Plastic totes of up to 50 kg are dragged onto a robot's sheet-metal bed and off again all day, and one strip on each side of the bed carries them; this is the left one as seen from the mouth, 300 a year. From the bed's turn axis, the bed runs from 346 behind to 390 ahead, toward its mouth, and 212 to the side, with threaded M5 posts beneath it 192 to the side, at 110 behind and at 160 and 325 ahead. A moving arm passes 220 to the side, a pusher passes 22 above the bed, and a sensor window ends 129 from the middle line. The tote's foot is 360 wide and may wander 20 either way, and its leading edge can arrive 8 mm lower than the strip's top.

Sliding under a light load calls for a slippery plastic. Half a tote on a 20 x 600 mm contact is 245 / 12,000 = 0.02 MPa, so wear matters and strength doesn't. HDPE sheet, routed to shape, needs no mould.

The strip runs from 140 to 210 mm off the middle. If the tote wanders 20 mm away, its foot still has 20 mm on the strip. The outer edge stays 10 mm from the arm, and the inner one clears the sensor window. At 12 mm thick, it leaves 10 mm under the pusher.

Toward the mouth, the last 45 mm slope down by 10 mm, so a tote that arrives low rides up instead of butting against the end.

Three countersunk M5 screws go through strip and bed into the posts. Their heads lie 2 mm below the sliding face, and the foremost one ends before the slope begins. Flush is not enough on a face that wears: a tote against the arm brings its foot out to 200 mm, over heads that lie between 186 and 198, and with any wear flush steel would stand proud and scrape or catch it. Sinking the heads still leaves 12 - 2 - 3.1 = 6.9 mm of plastic under them; the strip is due for change before 2 mm has worn away.

The model, in CadQuery:

```python
"""Left wear strip.

The origin lies on the turn axis, level with the sliding face, 12 above the bed; +y points to the mouth and +x to this strip's side.
"""

import cadquery as cq

CLEAR = {3: 3.4, 4: 4.5, 5: 5.5, 6: 6.6, 8: 9, 10: 11, 12: 13.5, 14: 15.5}
SUNK_HEAD = 2.24  # times the thread, ISO 10642
BED_X = 212
BED_Y = (-346, 390)
BED_POSTS, WEAR_X, WEAR_T = [(192, -110), (192, 160), (192, 325)], (140, 210), 12
WEAR_END, WEAR_RAMP = BED_Y[1] - 5, (45, 10)
WEAR_DEPTH = 2  # the screws' heads lie this far below the sliding face; change the strip before it has worn away

WEAR_START = BED_Y[0] + 40
THREAD = 5

# lead-in for the tote
lead_in = (
    cq.Workplane("YZ")
    .polyline([(WEAR_END - WEAR_RAMP[0], 0), (WEAR_END, -WEAR_RAMP[1]), (WEAR_END, 0)])
    .close()
    .extrude(BED_X, both=True)
)

result = (
    cq.Workplane("XY", origin=(WEAR_X[0], WEAR_START, -WEAR_T))
    .box(WEAR_X[1] - WEAR_X[0], WEAR_END - WEAR_START, WEAR_T, centered=False)
    .edges("|Z")
    .fillet(8)
    .cut(lead_in)
    .copyWorkplane(cq.Workplane("XY"))
    .pushPoints(BED_POSTS)
    .circle(SUNK_HEAD * THREAD / 2)
    .cutBlind(-WEAR_DEPTH)
    .copyWorkplane(cq.Workplane("XY", origin=(0, 0, -WEAR_DEPTH)))
    .pushPoints(BED_POSTS)
    .cskHole(CLEAR[THREAD], SUNK_HEAD * THREAD, 90, depth=WEAR_T)
)
```
